In the cylinder that tilts a breaker hammer, this part links the piston to the outer eye, slides through seals for an 80 mm rod, and carries 332 kN in compression and 206 kN in tension. The piston has a socket 80 mm wide and 18 mm deep with a 31 mm hole through its 30 mm thick floor, and an O-ring in the socket seals there; at the other end a steel neck has a socket of 80.2 mm bore, 25 mm deep, with a weld groove. The two sockets' floors are 1,023 mm apart, the pins at full stroke 1,980 mm, and 40 are needed a year for work in rain and stone dust.

A plain bar suffices, because both ends sit in sockets. It is sawn to 1,023 mm and ground to 79.94 mm, so that it slides through the seals and into the piston.

Buckling is checked as if the rod ran the whole 1,980 mm between the pins: π² × 210,000 × 2.0 × 10⁶ / 1,980² = 1,060 kN, three times the load. Direct stress is 332,000 / 5,019 = 66 MPa, so S355 is strong enough, and it welds well to the neck. Hard chrome keeps rust and dust from scoring the surface. A falling stone can still dent it, as the steel beneath is not hardened. Before welding, the chrome must be ground off the last 40 mm at the neck's end: in the weld it can cause cracks, and its fumes are poisonous. The seals stay over 70 mm from that end, so the bare stretch is simply painted with the neck.

The piston end is tapped M30 × 2, 60 mm deep, for a bolt through the piston's floor. Its stress area of about 620 mm² sees 332 MPa in tension, which suits a 12.9 bolt. A 30° cone, 2.6 mm long, leads that end through the seals.

The model, in CadQuery:

```python
"""Tilt rod."""

import cadquery as cq

ROD = 80
EYE_L = 80
CAP_L = 50
PISTON_L = 80
BOLT = 30
CLOSED = 1340
CAP_SPIGOT = 10
PISTON_SOCKET = 18
NECK_L = 60
NECK_SOCKET = 25
ROD_UNDER = 0.06
LEAD_IN = (1.5, 2.6)  # radial and axial: the 30 degree cone that a seal is pushed over
ROD_THREAD = (30, 2, 28)  # major diameter, pitch, tap drill

barrel_start = EYE_L + CAP_L
piston_at = barrel_start + CAP_SPIGOT - CLOSED  # The piston's back, measured from the rod's pin.
rod_start = piston_at + PISTON_L - PISTON_SOCKET
rod_length = -rod_start - EYE_L - (NECK_L - NECK_SOCKET)

r = (ROD - ROD_UNDER) / 2
rod = (
    cq.Workplane("XZ")
    .polyline([(0, 0), (r - LEAD_IN[0], 0), (r, LEAD_IN[1]), (r, rod_length), (0, rod_length)])
    .close()
    .revolve(360, (0, 0), (0, 1))
)

# A tapped hole; depth counts to the end of its full diameter.
major, pitch, core = ROD_THREAD
length = 2 * BOLT
depth = length + 3 * pitch
tapped_hole = (
    cq.Workplane("XZ")
    .polyline([
        (0, -1),
        (major / 2, -1),
        (major / 2, length),
        (core / 2, length),
        (core / 2, depth),
        (0, depth + 0.6 * core / 2),
    ])
    .close()
    .revolve(360, (0, 0), (0, 1))
)

result = rod.cut(tapped_hole)
```
